A robot's navigation computer and controller board are to be tested on the bench as one unit, then lowered into the robot from above and lifted out for repair. The unit hangs between two posts whose facing sides are 385 mm apart, with crossmembers over them at the same spacing. The posts are 30 mm square, and the unit's back lies flush with their outer sides. Each post has a lug with an M5 thread, 22 mm from its facing side and 15 mm in from its outer side, so the threads are 341 mm apart. The roof of a wheel housing lies 137 mm below the lugs' tops. The housing's inner wall rises 20 mm higher, just behind the unit's back, along the front part of the unit. The computer weighs 0.75 kg, measures 150 x 110 x 45 mm and has four M4 threads on a 75 mm square. The board is 170 x 90 mm with five M3 fixing points. The battery and its strap are on the inner side. 500 a year.

Lifting straight out fixes the length: 375 mm leaves 5 mm at each end between the crossmembers. The tray is laser cut and folded from 2 mm 5052 aluminium, which is light and also spreads the fanless computer's heat.

It hangs by two ears, folded inward at the top, that rest on the lugs. The weight is carried before any screw is in, and both M5 screws are turned from above. Their holes are 7 mm, because the lugs are welded and scatter.

Lips along the upper and lower edges stand 9 mm out and stiffen the plate. They point outward like the electronics, so only the ears and low screw heads stand out toward battery and strap. The tray is 130 mm high and ends 9 mm above the housing's roof. Its lowest 11 mm lie against the housing's inner wall, which keeps the unit from swinging inward before the screws are in.

Five 4.2 mm holes take pressed-in standoffs for the board, and four of 4.5 mm pass the computer's screws. The two units sit side by side, with their plugs reached from above.

CAD program (build123d, mm):

```python
"""Control tray. x runs along it, y up and z outward, from the middle of the plate's outer face; the lugs' tops lie at y = 63."""

from build123d import *

SIDES = (-1, 1)  # signs for the two ends or edges
TUBE = 30
UPRIGHT_YS = (-125, 290)
CLEAR = {3: 3.4, 4: 4.5, 5: 5.5, 6: 6.6, 8: 9}  # ISO 273 medium
FLOAT = {5: 7, 6: 9}  # holes that take up the scatter of a weldment
CLINCH_HOLE = {3: 4.2, 4: 5.4}
SHEET_T = 2
TRAY_L = 375
TRAY_H = 130
TRAY_LIP = 9
TRAY_EAR = (36, 30)
TRAY_LUG_HOLE = 22
TRAY_SCREW_U = (UPRIGHT_YS[1] - UPRIGHT_YS[0] - TUBE) / 2 - TRAY_LUG_HOLE
COMPUTER_U = 100
CONTROLLER_U = -85
COMPUTER_SCREWS = [(i * 37.5, j * 37.5) for i in SIDES for j in SIDES]
CONTROLLER_SIZE = (170, 90)
BOARD_EDGE = 5
BOARD_POST = (-7.5, 27)
ADD, CUT = Mode.ADD, Mode.SUBTRACT
ORIGIN = [(0, 0)]


def about(middle, size):
    return middle - size / 2, middle + size / 2


def moved(points, x=0, y=0):
    return [(u + x, v + y) for u, v in points]


def board_screws(size):
    return [(i * (size[0] / 2 - BOARD_EDGE), j * (size[1] / 2 - BOARD_EDGE)) for i in SIDES for j in SIDES] + [BOARD_POST]


def prism(sketch, low, high, plane=Plane.XY, mode=ADD):
    """The sketch laid on a plane and extruded between two heights."""
    extrude(plane.offset(low) * sketch, high - low, dir=plane.z_dir, mode=mode)


def rounds(d, low, high, at=ORIGIN, plane=Plane.XY, mode=ADD):
    with BuildSketch() as sketch:
        with Locations(*at):
            Circle(d / 2)
    prism(sketch.sketch, low, high, plane, mode)


def holes(d, low, high, at=ORIGIN, plane=Plane.XY):
    rounds(d, low, high, at, plane, CUT)


def pads(size, r, low, high, at=ORIGIN, plane=Plane.XY, mode=ADD):
    """Rectangles with corner radius r; with half the width as r they are slots."""
    with BuildSketch() as sketch:
        with Locations(*at):
            if r == size[1] / 2:
                SlotOverall(*size)
            elif r:
                RectangleRounded(*size, r)
            else:
                Rectangle(*size)
    prism(sketch.sketch, low, high, plane, mode)


def polygon(points, radii=None):
    """A closed outline; radii gives a radius for some of its corners, by their index."""
    with BuildSketch() as sketch:
        Polygon(*points, align=None)
        for k, r in (radii or {}).items():
            fillet(sketch.vertices().sort_by_distance((*points[k], 0))[0], r)
    return sketch.sketch


def folded(points, t):
    """Section of a sheet that lies to the left of a line, bent at one thickness of inside radius."""
    line = [Vector(*p) for p in points]
    ways = [(b - a).normalized() for a, b in zip(line, line[1:])]
    lefts = [Vector(-w.Y, w.X) for w in (ways[0], *ways, ways[-1])]
    other = [p + (a + b) * (t / (1 + a.dot(b))) for p, a, b in zip(line, lefts, lefts[1:])]
    radii = {}
    for k in range(1, len(line) - 1):
        turns_left = ways[k - 1].cross(ways[k]).Z > 0
        radii[k], radii[2 * len(line) - 1 - k] = (2 * t, t) if turns_left else (t, 2 * t)
    return polygon([(p.X, p.Y) for p in line + other[::-1]], radii)


def tray_blank():
    """A side tray that hangs by two ears and lifts out between the crossmembers; its lips point outward, clear of the battery strap and its screws."""
    u, v, (ear, reach) = TRAY_L / 2, TRAY_H / 2, TRAY_EAR
    prism(folded([(-v, TRAY_LIP), (-v, -SHEET_T), (v, -SHEET_T), (v, TRAY_LIP)], SHEET_T), *about(0, TRAY_L - 2 * ear - 10), Plane.YZ)
    pads((TRAY_L, TRAY_H - 14), 4, -SHEET_T, 0)
    for s in SIDES:
        prism(folded([(v, -reach), (v, 0), (0, 0)], SHEET_T), *sorted((s * u, s * (u - ear))), Plane.YZ)
    holes(FLOAT[5], v - SHEET_T, v, [(-SHEET_T - TUBE / 2, s * TRAY_SCREW_U) for s in SIDES], Plane.ZX)


CONTROL_STANDOFFS = moved(board_screws(CONTROLLER_SIZE), CONTROLLER_U)
CONTROL_UNIT_SCREWS = moved(COMPUTER_SCREWS, COMPUTER_U)

with BuildPart() as tray:
    tray_blank()
    holes(CLINCH_HOLE[3], -SHEET_T, 0, CONTROL_STANDOFFS)
    holes(CLEAR[4], -SHEET_T, 0, CONTROL_UNIT_SCREWS)

result = tray.part
```
